- Gives a toy robot's small driven wheel its grip on smooth indoor floors.
- Rim: 21 mm across, with a bead round its middle that stands 0.5 mm proud, 0.6 mm wide at its crest and 2 mm at its foot. The seat is at least 7 mm wide.
- Rolling diameter: about 25 mm, set by the speed and the axle's height.
- The opening in the sole plate is 10.4 mm wide, centred on the tyre. On one side the drive's casing stands 4.4 mm from the tyre's middle plane. Beside the rear wheel a boss on the casing, 3.6 mm across and 11.7 mm from the axle, comes to 3.8 mm from that plane. The wheel's end play lets the tyre 0.2 mm nearer.
- Carries about 1.1 N in play, and must slip rather than stall the motor.
- It must stay on when the toy turns on the spot and scrubs sideways.
- Fitted by hand, without cement.
- Make 400,000 a year.

Grip and a fit without cement both call for a soft, stretchy ring. TPE gives that and runs in an ordinary injection mould, with no curing step.

The bore is moulded at 20.4 mm and stretched over the 21 mm rim, 3% in all, so the tyre clamps itself. A groove inside matches the rim's bead and holds the tyre against sideways scrubbing. The groove is shallow enough for the soft part to be stripped off a solid core, which saves a collapsing one.

The tyre is 6.4 mm wide, which leaves 2 mm to the sole plate, 1.2 mm to the casing's plate and 0.6 mm to the boss beside the rear wheel, or 0.4 mm once the end play is taken up. A width of 7 mm would leave only 0.3 mm to the boss, and 0.1 mm at worst. That is too little for a soft moulding, which may rub there. The wheel's designer is asked to end the rim flush with the tyre on the casing's side, 3.2 mm from the middle plane, so that the rim clears the boss as well. The wall is 2.3 mm thick. Edges are rounded by 0.8 mm, so they roll over small ridges in a turn. The gate is on the side, where its mark never touches the floor. That side is fitted away from the casing, so the mark can't rub on the boss.

The model, in build123d:

```python
"""Tyre."""

from functools import cache
from build123d import *

TYRE_D = 25
TYRE_WIDE = 6.4  # clears the boss on the drive's casing by 0.4 at worst
RIM_D = 21
TYRE_STRETCH, RIM_BEAD = 0.6, 0.5


def turned(*profile, mode=Mode.ADD):
    """Adds or cuts the solid of a profile (radius, z) revolved about z."""
    add(Solid.revolve(Face(Wire.make_polygon([(r, 0, z) for r, z in profile])), 360, Axis.Z), mode=mode)


def bead(r, low, high):
    """The profile of the rim, with the bead that keeps the tyre on."""
    return (r - 0.05, low), (r, -1), (r + RIM_BEAD, -0.3), (r + RIM_BEAD, 0.3), (r, 1), (r - 0.05, high)


@cache
def make_tyre():
    with BuildPart() as tyre:
        Cylinder(TYRE_D / 2, TYRE_WIDE)
        fillet(tyre.edges().filter_by(GeomType.CIRCLE), 0.8)
        turned((0, -4), *bead((RIM_D - TYRE_STRETCH) / 2, -4, 4), (0, 4), mode=Mode.SUBTRACT)  # stretched over the rim
    return tyre.part


result = make_tyre()
```
